Each rotor of a drone has two blades that swing on pivots, and this piece closes the hub above them. It needs 4,000 a year. Datum: rotor axis, with height 0 on the hub's flat top.

- Pivots: steel sleeves, 5 mm across and 6 mm high, at x 5.5 and -5.5.
- The hub's top is 16.5 mm across. It has two 4 mm holes at y 5.5 and -5.5, in which the heads of the hub's screws lie 2.8 mm deep.
- Blade roots: 3.4 mm thick, rounded to R4.8 about the pivot, sides 4.8 mm from it. They must swing freely, and stop a little past 90 degrees either way.
- Each root has a small moulding mark on its heel, which faces the rotor's axis and must not catch.
- A steel link, 17.3 x 6.3 x 1 mm, lies on the sleeves at height 6. Two screw heads, 5.7 mm wide and 1.65 high, stand on it and should be sheltered.
- Each blade lifts with up to 5.5 N, about 115 mm from its pivot.
- 6,100 rpm, rain, grit.

The link takes the blades' pull, so the cap has only to space, stop and hold down the roots. It can be light: glass-filled nylon, moulded and parted at its underside.

The flange lies 3.7 mm above the hub, which gives the 3.4 mm roots 0.3 mm of play. Lift tips each root about its heel, 120 mm from the lift, and against the flange's end, 10.8 mm from the heel, with about 5.5 x 120 / 10.8 = 61 N. At the end of the pocket, where 2.3 mm of flange carries it, that makes some 17 MPa.

Two posts, 1.1 x 4.2 mm, reach down to the hub on the centre line. They set the height, and a root that has swung about 91 degrees meets them with its side. The 5 mm between them lets the marks on the heels pass. Only the inner 0.9 mm of each post lands on the hub, and the rest hangs over a screw hole; the sleeves take the pivot screws' grip, so little rests on the posts.

Two 5.2 mm holes fit over the sleeves. A pocket 3.5 mm deep and 6.6 mm wide takes the link and leaves the screw heads 0.85 mm below the rim.

The part in build123d (millimetres):

```python
"""Blade cap. Z is the rotor's axis, and the hub's flat top, the brief's height 0, lies at z = 24."""

import math
from build123d import *

SUB = Mode.SUBTRACT
DRAFT = 1


def tan(degrees):
    return math.tan(math.radians(degrees))


def pairs(*points):
    """Each point and its twin across the centre plane."""
    return [(side * p[0], *p[1:]) for p in points for side in (1, -1)]


HUB_Z = (14, 24)
BLADE_PIVOT = 5.5
SLEEVE_D = 5
CAP_Z = (27.7, 30, 33.5)
BLADE_STOPS, STOP_T, STOP_L = [(0, 4.6), (0, -4.6)], 1.1, 4.2  # under the cap


def outline(points, plane=Plane.XY):
    """A closed polygon on a plane."""
    return plane * Face(Wire.make_polygon([(x, y, 0) for x, y in points]))


def pad(at, start, end, width, length, draft=0, plane=Plane.XY):
    """A rectangular rib or pocket, which narrows by the draft from its start to its end."""
    ends = [(start, 0), (end, abs(end - start) * tan(draft))]
    rims = [[(at[0] + i * (width / 2 - less), at[1] + j * (length / 2 - less)) for i, j in ((-1, -1), (1, -1), (1, 1), (-1, 1))] for _, less in ends]
    return Solid.make_loft([outline(rim, plane.offset(z)).outer_wire() for rim, (z, _) in zip(rims, ends)], ruled=True)


def cap_pocket():
    with BuildPart() as pocket:
        with BuildSketch(Plane.XY.offset(CAP_Z[1])):
            SlotCenterToCenter(2 * BLADE_PIVOT, 6.6)
        extrude(amount=CAP_Z[2] - CAP_Z[1], taper=-DRAFT)
    return pocket.part


low, seat, top = CAP_Z
with BuildPart() as cap:
    with BuildSketch(Plane.XY.offset(low)):
        SlotOverall(23, 14)
    extrude(amount=seat - low + 0.5, taper=2)
    with BuildSketch(Plane.XY.offset(seat)):
        SlotOverall(20.4, 11.5)
    extrude(amount=top - seat, taper=3)
    add(cap_pocket(), mode=SUB)
    add([pad(at, low, HUB_Z[1], STOP_T, STOP_L, DRAFT) for at in BLADE_STOPS])  # they space the cap and stop the folding blades, whose gate marks pass between them
    with Locations(*pairs((BLADE_PIVOT, 0, seat))):
        Hole(SLEEVE_D / 2 + 0.1)

result = cap.part
```
